This part carries a robotic extra finger on the edge of a wrist. One is needed. Datum: the finger's tilt axis, y; x runs forward along the finger, z towards the wrist.

- Finger socket: hexagonal block, 32.4 mm across flats, corners rounded 4 mm, from x = −10 to 10. Flats face ±y and a corner faces the wrist. Each side flat carries a 0.5 mm friction washer and an M3 bolt, to be clamped.
- It tilts 8° towards the hand and 20° away, and must stop there. Tubes behind it stay below z = 19.
- Wrist: radius 22 mm, axis at z = 48, cloth-covered from x = −23 to 29.
- Foam pad at the rear end of the wrist's seat: 18 mm long, 2 mm thick.
- Band: 28 × 1 mm, centred at x = 11, pulling 5 N on each side. The loaded finger's moment about the rear end of the wrist's seat is up to 0.3 N m.

The mount is a fork below and a saddle above, printed in PLA as one piece. It stands on the end of its heel, so cheeks, saddle and band slot print upright; only the fork's rear face and the 2 mm step at the end of the pad's bed need support.

The cheeks are 3 mm thick and 33.4 mm apart, which is the socket plus two washers, so the bolts clamp without first closing a gap. A small flare at the mouth guides the socket in.

The fork's roof is two slopes that meet in a low crest. The socket's upper corner lands flat on one at 8° and on the other at 20°, so no separate stops are needed.

The saddle runs from x = −23 to 28. Its rear end lies 34 mm behind the band's middle, where two pulls of 5 N resist 2 × 5 × 34 = 340 N mm. The heel keeps 3 mm under the pad's bed, and its underside at z = 21 clears the tubes. The band passes through a 29 × 1.5 mm slot under the saddle.

The model, in CadQuery:

```python
"""Wrist mount. About the pivot, which is Y; Z points at the wrist."""

import math
import cadquery as cq

ROOT_FLATS = 25
TAPE = 0.5
PIVOT_X, SOCKET_LENGTH, SOCKET_WALL, SOCKET_PLAY, SOCKET_CORNER_R = -15, 20, 3.5, 0.2, 4
SOCKET_FLATS = ROOT_FLATS + 2 * (SOCKET_PLAY + SOCKET_WALL)
CHEEK, CHEEK_BELOW, CHEEK_CORNER, SADDLE_TOP, SADDLE_FRONT = 3, 9, 3.5, 33, 13
FORK_HALF = SOCKET_FLATS / 2 + TAPE
MOUNT_HALF = FORK_HALF + CHEEK
TILT_UP, TILT_DOWN = 8, 20
BAND_SLOT_TOP, BAND_SLOT = 23.8, 1.5
HEEL = 3
PAD = 2
PAD_LENGTH = 18
WRIST_R = 22
WRIST_REACH = 48
CUFF_X = -38
BAND_WIDTH = 28
BAND_X = -4
CLEAR_D = 3.4


def sin(degrees):
    return math.sin(math.radians(degrees))


def cos(degrees):
    return math.cos(math.radians(degrees))


rear, mouth, front = -SOCKET_LENGTH / 2, SOCKET_LENGTH / 2, SADDLE_FRONT - PIVOT_X
ridge = (SOCKET_FLATS / 2 - SOCKET_CORNER_R) / cos(30) + SOCKET_CORNER_R
crest = ridge * sin((TILT_DOWN - TILT_UP) / 2) / cos((TILT_DOWN + TILT_UP) / 2)
stops = [(x, (ridge - x * sin(tilt)) / cos(tilt)) for x, tilt in ((mouth, -TILT_UP), (crest, TILT_DOWN))]
roof, heel, under = stops[0][1], CUFF_X - PIVOT_X, WRIST_REACH - WRIST_R - PAD - HEEL
stops += [((ridge - under * cos(TILT_DOWN)) / sin(TILT_DOWN), under), (rear, under)]

mount = (
    cq.Workplane("XZ")
    .polyline([(rear, -CHEEK_BELOW), (mouth, -CHEEK_BELOW), (mouth, roof), (front, roof), (front, SADDLE_TOP), (rear, SADDLE_TOP)])
    .close()
    .extrude(MOUNT_HALF, both=True)
)
mount = mount.edges("|Y").filter(lambda e: e.Center().x > rear + 1 and e.Center().z > 0).fillet(1.5)
mount = mount.edges("|Y").edges("<Z").edges(">X").chamfer(CHEEK_CORNER)
mount = mount.edges("|Y").edges("<X").chamfer(0.5)

# the fork; its roof is the two stops for the socket's ridge
fork = (
    cq.Workplane("XZ")
    .polyline([(rear, -CHEEK_BELOW), (front, -CHEEK_BELOW), (front, roof), *stops])
    .close()
    .extrude(FORK_HALF, both=True)
)
# its lead-in
lead_in = (
    cq.Workplane("YZ", origin=(0, 0, -CHEEK_BELOW))
    .polyline([(-FORK_HALF - 0.6, 0), (FORK_HALF + 0.6, 0), (FORK_HALF - 0.4, 1), (-FORK_HALF + 0.4, 1)])
    .close()
    .extrude(mouth, both=True)
)
mount = mount.cut(fork).cut(lead_in)

# the heel, on which the finger's moment bears
heel_side = WRIST_REACH - math.sqrt((WRIST_R + PAD + HEEL) ** 2 - MOUNT_HALF**2)
mount = mount.union(
    cq.Workplane("YZ", origin=(heel, 0, 0))
    .moveTo(-MOUNT_HALF, heel_side)
    .threePointArc((0, under), (MOUNT_HALF, heel_side))
    .lineTo(MOUNT_HALF, SADDLE_TOP)
    .lineTo(-MOUNT_HALF, SADDLE_TOP)
    .close()
    .extrude(rear + 1 - heel)
)

wrist = cq.Workplane("YZ", origin=(heel, 0, WRIST_REACH))
mount = mount.cut(wrist.circle(WRIST_R).extrude(front - heel))
mount = mount.cut(wrist.circle(WRIST_R + PAD).extrude(PAD_LENGTH))  # the pad's bed

band_slot = cq.Workplane("XY", origin=(BAND_X - PIVOT_X, 0, BAND_SLOT_TOP - BAND_SLOT)).box(
    BAND_WIDTH + 1, 2 * MOUNT_HALF, BAND_SLOT, centered=(True, True, False)
)
pivot = cq.Workplane("XZ").circle(CLEAR_D / 2).extrude(MOUNT_HALF, both=True)
mount = mount.cut(band_slot).cut(pivot)

result = mount
```
